- Link of a table-top robot arm between parallel shoulder and elbow axes, 250 mm apart. Distances below are from its mid-plane.
- Shoulder: hangs between cheeks 95 apart and 62 in radius. Drive side: gear body 86, output face at 21, pilot 73, eight M8 on a 42 circle, 6 mm dowel at radius 25. Cable side: bearing 65 × 7; a fixed 10 mm pin at radius 40.5, 45° up from straight ahead, meets a soft aluminium pad 22 long at each end of its groove. This limits travel to 84° back and 141° forward of upright, where the underside nears the turret.
- Elbow: 92 wide, sweeps radius 94. Drive side: gear seat at 57, bore 63, eight M4 on 71. Cable side: journal seat at 67, pilot 54, four M4 on 70, and the elbow's 10 mm stop pin, pressed in at radius 35, past the elbow axis and 45° above the line through both axes.
- Elbow motor: 40 square, 104 long, parallel to the axes, 127.5 from the elbow.
- Wires pass inside from shoulder bearing to elbow journal.
- Peak torque: 157 N m shoulder, 56 N m elbow.
- At most 200 wide with side covers.
- 300 a year, splashed and knocked.

The link must house a motor, belt and wires, and still offer accurate seats at both ends. A hollow sand casting in A356-T6 does this at 300 a year; solid stock would mean a block of about 20 kg.

The barrel is 92 wide, which leaves 1.5 mm to each shoulder cheek. At the other end the arm forks, with 95 between cheeks whose floors are 6 mm thick. The motor lies 44 mm above the line between the axes. This bows the back upward and lets the underside be hollowed, so that it clears the turret at 141°.

Open pockets on both sides take the elbow gear's flange, the motor plate and wires, and let cores and cutters in. Their rims are milled at 72 from the mid-plane, which leaves 28 a side for covers. The belt runs under one of these, 73 to 82 from the mid-plane.

A 9 mm web takes the eight M8. At 17 kN each they hold 8 × 17,000 × 0.15 × 0.021 = 428 N m by friction. Hardened washers 15 across keep the pressure on the casting at 150 MPa. An arc groove 11 wide and 10 deep guides the shoulder's stop pin. It runs 31° past the travel at each end, which is room for the pads.

The model, in FreeCAD:

```python
"""Upper arm."""

import math
import FreeCAD as App
import Part
from FreeCAD import Vector


def polar(radius, angle, centre=(0, 0)):
    return centre[0] + radius * math.cos(math.radians(angle)), centre[1] + radius * math.sin(math.radians(angle))


UPPER_ARM = 250  # J2 to J3
TRAVEL = {"J2": (-84, 141)}
MASTERING = {"J2": 0}  # the pose in which each axis is pinned to set its encoder
DRAFT = math.tan(math.radians(1.2))
STOCK = 2  # on the machined faces of castings
WALL = 5
LEAD = 0.5  # lead-in chamfer
FIT = 0.02  # clearance on the diameter of a pilot
SLIP = 0.03  # a dowel is pressed into one piece; its hole in the other takes an oversize reamer
GAP = 1.5  # between two links
PITCH = {3: 0.5, 4: 0.7}
CLEAR = {8: 9}
FORK = 47.5  # half the gap between the cheeks of turret and upper arm
BARREL = FORK - GAP
LUG_W = 5
BARREL_R = 50
ARM_RIM, ARM_SLOPE = 72, 21
ARM = [(UPPER_ARM, 0, 53), (145, 24, 68), (87, 50, 12), (91, 21, 12), (70, -196, -200)]
NECK = [(0, 0, BARREL_R), (112, -127, -116), (122, 28, 36)]
ELBOW_SWEEP = 94  # radius that the elbow needs in the fork, up to its stops


class GEAR_25:
    flange_t = 10
    body = 86
    length = 46
    out = 73
    out_circle = 42
    out_count = 8
    out_thread = 8
    dowel = (6, 16)
    dowel_r = 25


class GEAR_17:
    flange = 79
    body = 63
    circle = 71
    count = 8
    thread = 4


PILOT = 2.5
MOTOR_SLOTS = ((26, 0), (-26, 0))
BELT_PITCH = 3
TEETH = {"J3": 40}
BELT_TEETH = {"J3": 125}
CENTRES = {joint: (BELT_TEETH[joint] - teeth) * BELT_PITCH / 2 for joint, teeth in TEETH.items()}


class TURRET_STUB:
    circle = 81
    seat = 65
    shoulder = 59
    pin = (10, 40)
    groove = 10
    stop_at = 45
    zero_at = 260
    pad_length = 22


class ARM_STUB:
    flange = 81
    circle = 70
    pilot = 54
    reach = 21
    pin = (10, 28)
    stop_at = 45
    zero_at = 260


STUB_SCREWS = 20
STUB_THREAD = 10
BEARING_W = 7
WAVE_GAP = 1
STOP_PLAY = 1
GROOVE_FLOOR = 4
OVERRUN = 0.5
ZERO_PIN = 4
ZERO_PIN_DEPTH = 5
SEAT, FLOOR = 57, 53.5  # machined seats and cast floors in the cheeks of turret and upper arm
J3_STUB_SEAT = BARREL + ARM_STUB.reach
J3_BELT = 160
J3_MOTOR = polar(CENTRES["J3"], J3_BELT, (UPPER_ARM, 0))
J2_OUT, J2_WEB = SEAT + GEAR_25.flange_t - GEAR_25.length, 9
BRACKET_HOLES = [(-11, 5), (-11, -5)]
NEAR = App.Placement(Vector(), App.Rotation(Vector(1, 0, 0), 90))  # the belt side of every link
FAR = App.Placement(Vector(), App.Rotation(Vector(1, 0, 0), -90))  # the cable side
BELOW = App.Placement(Vector(), App.Rotation(Vector(1, 0, 0), 180))


def ring(circle, count, start=0, centre=(0, 0)):
    return [polar(circle / 2, start + 360 * k / count, centre) for k in range(count)]


def corners(width, height, centre=(0, 0)):
    return [(centre[0] + i * width / 2, centre[1] + j * height / 2) for i, j in ((1, 1), (-1, 1), (-1, -1), (1, -1))]


def oblong(width, height, radius, centre=(0, 0)):
    return [(x, y, radius) for x, y in corners(width - 2 * radius, height - 2 * radius, centre)]


def over(points):
    """The same points, seen from the other side."""
    return [(x, -y) for x, y in points]


def shifted(points, centre, angle=0):
    return [polar(math.hypot(x, y), angle + math.degrees(math.atan2(y, x)), centre) for x, y in points]


def outline(circles, inset=0, height=0):
    """A wire of arcs and their common tangents; a negative radius makes a hollow."""
    circles = [(x, y, r - inset) for x, y, r in circles]
    pairs = zip(circles, circles[1:] + circles[:1])
    normals = [math.degrees(math.atan2(b[1] - a[1], b[0] - a[0]) - math.acos((a[2] - b[2]) / math.hypot(b[0] - a[0], b[1] - a[1]))) for a, b in pairs]
    edges = []
    for k, (x, y, r) in enumerate(circles):
        enter, leave, after = normals[k - 1], normals[k], circles[(k + 1) % len(circles)]
        sweep_angle = (leave - enter) % 360 if r > 0 else -((enter - leave) % 360)
        arc = [Vector(*polar(r, enter + sweep_angle * part, (x, y)), height) for part in (0, 0.5, 1)]
        edges.append(Part.Arc(*arc).toShape())
        edges.append(Part.LineSegment(arc[2], Vector(*polar(after[2], leave, after), height)).toShape())
    return Part.Wire(edges)


def edges_at(body, *sides):
    """The edges that lie in the planes y = side."""
    return [e for e in body.Edges if any(all(abs(v.Y - side) < 1e-4 for v in e.Vertexes) for side in sides)]


def slab(circles, rows, plane=NEAR):
    """An outline carried through rows of (height, inset)."""
    body = Part.makeLoft([outline(circles, inset, height) for height, inset in rows], True, True)
    return body.transformed(plane.toMatrix())


def prism(circles, low, high, plane=NEAR, inset=0, edge=0):
    body = Part.Face(outline(circles, inset, low)).extrude(Vector(0, 0, high - low))
    body = body.transformed(plane.toMatrix())
    if edge:
        body = body.makeFillet(edge, edges_at(body, -low, -high))
    return body


def drafted(circles, half, plane=NEAR, edge=0):
    """An outline across a link, with draft both ways from the parting at y = 0."""
    body = slab(circles, [(-half, 0), (0, -half * DRAFT), (half, 0)], plane)
    if edge:
        body = body.makeFillet(edge, edges_at(body, -half, half))
    return body


def posts(plane, points, d, root, tip):
    """Round bosses with draft; d is the diameter at the tip."""
    way = plane.Rotation.multVec(Vector(0, 0, math.copysign(1, tip - root)))
    height = abs(tip - root)
    return [Part.makeCone(d / 2 + 1.5 * DRAFT * height, d / 2, height, plane.multVec(Vector(x, y, root)), way) for x, y in points]


def rods(plane, points, d, low, high):
    way = plane.Rotation.multVec(Vector(0, 0, 1))
    return [Part.makeCylinder(d / 2, high - low, plane.multVec(Vector(x, y, low)), way) for x, y in points]


def barrel(radius, half):
    """A drum across a link, with draft both ways from the parting."""
    profile = [(0, -half), (radius, -half), (radius + half * DRAFT, 0), (radius, half), (0, half), (0, -half)]
    face = Part.Face(Part.makePolygon([Vector(x, y, 0) for x, y in profile]))
    return face.revolve(Vector(0, 0, 0), Vector(0, 1, 0), 360)


ARM_BACK = App.Placement(Vector(186, 0, 85), App.Rotation(Vector(0, 1, 0), ARM_SLOPE))  # pad of the rating plate


def blended(body, other, radius):
    """Two bodies with a radius where they meet."""
    both = body.fuse(other)
    seam = []
    for e in both.Edges:
        middle = Part.Vertex(e.valueAt((e.FirstParameter + e.LastParameter) / 2))
        if body.distToShape(middle)[0] < 1e-3 and other.distToShape(middle)[0] < 1e-3:
            seam.append(e)
    return both.makeFillet(radius, seam)


def arm_skin():
    skin = blended(drafted(ARM, ARM_RIM + STOCK), drafted(NECK, BARREL - 1, edge=4), 3)
    skin = skin.fuse(slab(oblong(14, LUG_W, 2, (UPPER_ARM + 51, 0)), [(FORK - 2, -0.6), (ARM_RIM + STOCK, 0)], FAR))  # lug along the arm's line
    skin = skin.fuse(barrel(BARREL_R - 1, BARREL + STOCK))
    skin = skin.fuse(drafted(oblong(28, 11, 2, (0, STOCK - 5.5)), 26, ARM_BACK * NEAR))
    return skin.removeSplitter()


def arm_gap():
    gap = rods(NEAR, [(UPPER_ARM, 0)], 2 * ELBOW_SWEEP, -FORK, FORK)[0]
    return gap.makeFillet(4, edges_at(gap, -FORK, FORK))


# A cut is (kind, name, points, d, top, floor)
CENTRE = [(0, 0)]


def cones(plane, points, d, top, depth):
    way = plane.Rotation.multVec(Vector(0, 0, 1))
    return [Part.makeCone(d / 2, d / 2 + depth, depth, plane.multVec(Vector(x, y, top - depth)), way) for x, y in points]


def arc_slot(plane, ends, d, low, high):
    """A slot with round ends about the plane's origin; its ends are (radius, angle)."""
    (radius, start), (_, end) = ends
    inner, outer, middle = radius - d / 2, radius + d / 2, (start + end) / 2
    arcs = [
        (polar(outer, start), polar(outer, middle), polar(outer, end)),
        (polar(outer, end), polar(d / 2, end + 90, polar(radius, end)), polar(inner, end)),
        (polar(inner, end), polar(inner, middle), polar(inner, start)),
        (polar(inner, start), polar(d / 2, start - 90, polar(radius, start)), polar(outer, start))]
    wire = Part.Wire([Part.Arc(*(Vector(x, y, low) for x, y in arc)).toShape() for arc in arcs])
    return Part.Face(wire).extrude(Vector(0, 0, high - low)).transformed(plane.toMatrix())


def cutters(plane, cut):
    """The solids that a cut takes away, in groups whose members don't touch each other."""
    kind, _, points, d, top, floor = cut
    if kind == "face":
        return [[prism([(x, y, d / 2) for x, y in points], floor, top + 1, plane)]]
    if kind == "groove":
        return [[arc_slot(plane, points, d, floor, top + 1)]]
    groups = [rods(plane, points, d, floor - (0.6 if kind in ("hole", "ream", "thread") else 0), top + 0.6)]
    if kind == "seat":
        groups.append(cones(plane, points, d, top, LEAD))
    if kind == "tap":
        groups.append(rods(plane, points, d - PITCH[d], floor - 3 * PITCH[d], top))
    if kind == "dowel":
        groups.append(rods(plane, points, d - 0.2, floor - 1, top))
    return groups


def machine(body, sides):
    """Takes the cuts of all sides out of a body."""
    for _, plane, cuts in sides:
        for cut in cuts:
            for group in cutters(plane, cut):
                body = body.cut(group)
    return body


def faced(name, width, height, centre, level, stock=2 * STOCK):
    return ("face", name, corners(width - 18, height - 18, centre), 18, level + stock, level)


def gear_seat(gear, centre, start, top=SEAT + STOCK):
    return [("pocket", "gear seat", [centre], gear.flange + 1, top, SEAT),
            ("seat", "gear bore", [centre], gear.body, SEAT, FORK - 0.5),
            ("thread", "gear screws", ring(gear.circle, gear.count, start, centre), gear.thread, SEAT, FORK)]


def on_stub(stub, angle, centre=(0, 0)):
    """A point of a stub's bolt circle, seen from the cable side."""
    return over([polar(stub.circle / 2, angle, centre)])


def stub_boss(stub, centre, floor, seat):
    return (posts(FAR, over([centre]), stub.flange - 1, floor - 1, seat + STOCK)
            + posts(FAR, on_stub(stub, stub.stop_at, centre), 1.9 * stub.pin[0], floor - 1, seat + STOCK))


def stub_seat(stub, centre, seat, inner):
    return [("pocket", "stub seat", over([centre]), stub.flange + 2, seat + STOCK, seat),
            ("seat", "stub bore", over([centre]), stub.pilot, seat, inner - 0.5),
            ("tap", "stub screws", over(ring(stub.circle, 4, STUB_SCREWS, centre)), 4, seat, seat - STUB_THREAD),
            ("ream", "stop pin", on_stub(stub, stub.stop_at, centre), stub.pin[0] - FIT, seat, inner),
            ("ream", "zero pin", on_stub(stub, stub.zero_at, centre), ZERO_PIN, seat, inner)]


def out_screws(gear):
    return ring(gear.out_circle, gear.out_count, 90 + 180 / gear.out_count)


def output_seat(gear, room, side, out, web):
    return [("pocket", "room for the gear", CENTRE, room, side, out + PILOT),
            ("seat", "output pilot", CENTRE, gear.out, out + PILOT, out),
            ("hole", "output screws", out_screws(gear), CLEAR[gear.out_thread], out, out - web - STOCK),
            ("ream", "output dowel", [(0, gear.dowel_r)], gear.dowel[0] + SLIP, out, out - web - STOCK)]


def pad_arc(stub):
    """The angle from the end of a stop groove to the pin, where this touches the pad."""
    return math.degrees((2 * stub.pad_length - STOP_PLAY) / stub.circle)


def stop_ends(stub, joint, turn):
    """The angles of the two ends of the groove in which a stop pin runs."""
    return [stub.stop_at + turn + angle + way * (OVERRUN + pad_arc(stub)) for angle, way in zip(TRAVEL[joint], (-1, 1))]


def support_face(stub, side):
    """The inner face of the boss that holds a support bearing and a stop groove."""
    return side - stub.groove - GROOVE_FLOOR


def support_seat(stub, side, joint, under_heads, web, turn=0):
    low, high = stop_ends(stub, joint, turn)
    return [("pocket", "cable way", CENTRE, stub.shoulder, side, support_face(stub, side) - STOCK),
            ("seat", "bearing seat", CENTRE, stub.seat, side, side - BEARING_W - WAVE_GAP),
            ("groove", "stop groove", [(stub.circle / 2, -high), (stub.circle / 2, -low)], stub.pin[0] + STOP_PLAY, side, side - stub.groove),
            ("dowel", "zero pin", on_stub(stub, stub.zero_at + turn + MASTERING[joint]), ZERO_PIN, side, side - ZERO_PIN_DEPTH),
            ("pocket", "face under the output screws", CENTRE, under_heads, STOCK - web, -web)]


def cheek_pocket(circles, way, floor, rim, screws, wall=4.5):
    """The room behind a side cover, less the bosses of its screws; way is 1 on the belt side and -1 on the cable side."""
    pocket = slab(circles, [(way * floor, wall + (rim - floor) * DRAFT), (way * (rim + 2 * STOCK), wall)])
    pocket = pocket.makeFillet(2, edges_at(pocket, -way * floor))
    return pocket.cut(posts(NEAR, screws, 8.5, way * (floor - 1), way * (rim + 3 * STOCK)))


J3_AT = (UPPER_ARM, 0)
ARM_SCREWS = [polar(47.5, 60, J3_AT), (169, 82), (88, 56), (148, -6), polar(47.5, -125, J3_AT), polar(47.5, -33, J3_AT)]
J3_PLATE_SCREWS = shifted(MOTOR_SLOTS, J3_MOTOR, J3_BELT - 90)
ARM_BRACKET = shifted(BRACKET_HOLES, (102, -31), -72)
ARM_CLIP, ARM_EARTH = (187, 35), (182, 6)
RATING_SCREWS = [(0, 19), (0, -19)]
DRAIN, DRAIN_LEVEL = (58, 33), 21.5
UPRIGHT = -90  # the arm at J2 = 0
ARM_RECESS, BARREL_BOSS = (GEAR_25.body + 3, BARREL, J2_OUT), [(0, 0, BARREL_R - 0.5), (10, 56, 8)]
ARM_SIDES = [
    ("belt side", NEAR, [
        faced("cover rim", 252, 170, (189, 20), ARM_RIM),
        faced("barrel", 104, 104, (0, 0), BARREL),
        *gear_seat(GEAR_17, J3_AT, J3_BELT),
        *output_seat(GEAR_25, *ARM_RECESS, J2_WEB),
        ("spot", "motor bosses", J3_PLATE_SCREWS, 12, SEAT + 1.5, SEAT),
        ("thread", "motor plate", J3_PLATE_SCREWS, 3, SEAT, FORK),
        ("tap", "cover screws", ARM_SCREWS, 3, ARM_RIM, ARM_RIM - 7.5)]),
    ("cable side", FAR, [
        faced("cover rim", 252, 170, (189, -20), ARM_RIM),
        faced("barrel", 104, 104, (0, 0), BARREL),
        *stub_seat(ARM_STUB, J3_AT, J3_STUB_SEAT, FORK),
        *support_seat(TURRET_STUB, BARREL, "J2", 58, J2_OUT - J2_WEB, UPRIGHT),
        ("thread", "cable bracket", ARM_BRACKET, 3, FLOOR, FORK),
        ("tap", "cable clip and earth screw", over([ARM_CLIP, ARM_EARTH]), 4, ARM_RIM, ARM_RIM - 8.5),
        ("tap", "cover screws", over(ARM_SCREWS), 3, ARM_RIM, ARM_RIM - 7.5)]),
    ("underside", BELOW, [
        ("spot", "drain screw", [DRAIN], 9, DRAIN_LEVEL + 5, DRAIN_LEVEL),
        ("thread", "drain screw", [DRAIN], 4, DRAIN_LEVEL, DRAIN_LEVEL - 7)]),
    ("back", ARM_BACK, [
        faced("plate pad", 44, 70, (0, 0), 0),
        ("thread", "plate screws", RATING_SCREWS, 3, 0, -9)])]


def arm_core():
    core = prism(ARM, -FORK, FORK, inset=WALL - 0.5, edge=3)
    core = core.cut(rods(NEAR, [J3_AT], 2 * (ELBOW_SWEEP + WALL), -60, 60))
    core = core.fuse(prism(NECK, WALL + 1 - BARREL, BARREL - 1 - WALL, inset=WALL - 0.5, edge=3))
    core = core.cut([prism(BARREL_BOSS, J2_OUT - J2_WEB - 1.6, BARREL), prism(BARREL_BOSS, -BARREL, -support_face(TURRET_STUB, BARREL))])
    core = core.cut(posts(BELOW, [DRAIN], 13, DRAIN_LEVEL + 3, DRAIN_LEVEL - 7))
    core = core.fuse([cheek_pocket(ARM, way, FLOOR, ARM_RIM, ARM_SCREWS) for way in (1, -1)])
    core = core.fuse(prism([(x, y, 6) for x, y in shifted(corners(32, 35), J3_MOTOR, J3_BELT - 90)], FORK - 4, FLOOR + 1))
    core = core.fuse(prism([(146, 24, 6), (152, 70, 8), (122, 72, 8), (94, 50, 7), (95, 36, 7), (132, 19, 6)], -FLOOR - 1, 4 - FORK))
    core = core.cut(posts(NEAR, [J3_AT], GEAR_17.flange - 1, FLOOR - 1, SEAT + STOCK) + posts(NEAR, J3_PLATE_SCREWS, 8, FLOOR - 1, SEAT + 1.5))
    core = core.cut(stub_boss(ARM_STUB, J3_AT, FLOOR, J3_STUB_SEAT) + posts(FAR, over([ARM_CLIP]), 15, FLOOR - 1, ARM_RIM + STOCK))
    core = core.cut(posts(FAR, over([ARM_EARTH]), 10, FLOOR - 1, ARM_RIM + STOCK))
    core = core.fuse(rods(NEAR, [J3_AT], GEAR_17.body - 2 * STOCK, FORK - 2, SEAT + 4) + rods(FAR, [J3_AT], ARM_STUB.pilot - 2 * STOCK, FORK - 2, J3_STUB_SEAT + 4))
    core = core.fuse(rods(FAR, CENTRE, TURRET_STUB.shoulder - 2 * STOCK, 20, BARREL + 2 * STOCK))
    core = core.fuse(arm_gap())
    return core.removeSplitter()


def gear_recess(room, side, out):
    """The hollow that the pattern leaves for a gear's output."""
    return posts(NEAR, CENTRE, room - 2 * STOCK - 2, side + 2 * STOCK, out + PILOT + STOCK)[0]


arm = arm_skin().cut([arm_core(), gear_recess(*ARM_RECESS)])
arm = machine(arm, ARM_SIDES)

result = arm.removeSplitter()
Part.show(result)
```
